The forearm of a hand-guided manipulator swings about a vertical joint and must be stopped softly at both ends of its range.

Interfaces, as radii from the joint's axis:
- Two fixed steel pins, 12 mm thick, stand on one radial line at 52 and 69. They carry the buffer.
- Two identical pins on the moving disc, at the same radii, run into it from either side. Both should touch at once.
- Swing between the stops: at least 260 degrees.
- Free height between disc and carrier: 20.5 mm. Free radii: 40 to 90.
- Energy: 60 J, which is 150 kg at 0.9 m/s.
- A worn buffer must be replaceable from outside, with the joint closed and without tools.
- Indoors, with traces of grease. 60 a year.

A single block between the moving pins can stop both directions. I make it a ring segment of NBR, which stands grease, at 90 Shore A. It is cut by water jet from 15 mm sheet, so no mould is needed for 60 a year, and it leaves 5.5 mm of free height.

The segment lies between radii 44 and 84. Its flanks meet the moving pins 43 degrees from the fixed ones, which leaves a swing of 360 - 86 = 274 degrees. Each flank is set back by a pin's radius from the line through the pins' centres, so both pins touch it together.

Between moving and fixed pins lie about 32 mm of rubber. Stopping 60 J in 14 mm takes a mean force of 4.3 kN.

Two 12 mm holes hold the block on its pins. A slit 10.5 wide joins them and opens toward the axis. The block is pushed on from outside, and the rubber snaps round the pins.

The model, in build123d:

```python
"""Elbow buffer."""

import math
from build123d import *

def polar(radius, angle):
    return radius * math.cos(math.radians(angle)), radius * math.sin(math.radians(angle))


STOP_PIN_D = 12
STOP_PIN_RS = (52, 69)
STOP_RS = (44, 84)
STOP_T = 15
STOP_SLIT = 10.5
ELBOW_STOP_ARC = 43


def stop_pins_at(angle):
    return [polar(radius, angle) for radius in STOP_PIN_RS]


arc = ELBOW_STOP_ARC

apex, (x, y) = STOP_PIN_D / 2 / math.sin(math.radians(arc)), polar(2 * STOP_RS[1], arc)
with BuildPart() as part:
    with BuildSketch():
        Circle(STOP_RS[1])
        Circle(STOP_RS[0], mode=Mode.SUBTRACT)
        Polygon((apex, 0), (apex + x, -y), (apex + x, y), align=None, mode=Mode.INTERSECT)
        Rectangle(STOP_PIN_RS[1], STOP_SLIT, align=(Align.MIN, Align.CENTER), mode=Mode.SUBTRACT)
        with Locations(*stop_pins_at(0)):
            Circle(STOP_PIN_D / 2, mode=Mode.SUBTRACT)
    extrude(amount=STOP_T)

result = part.part
```
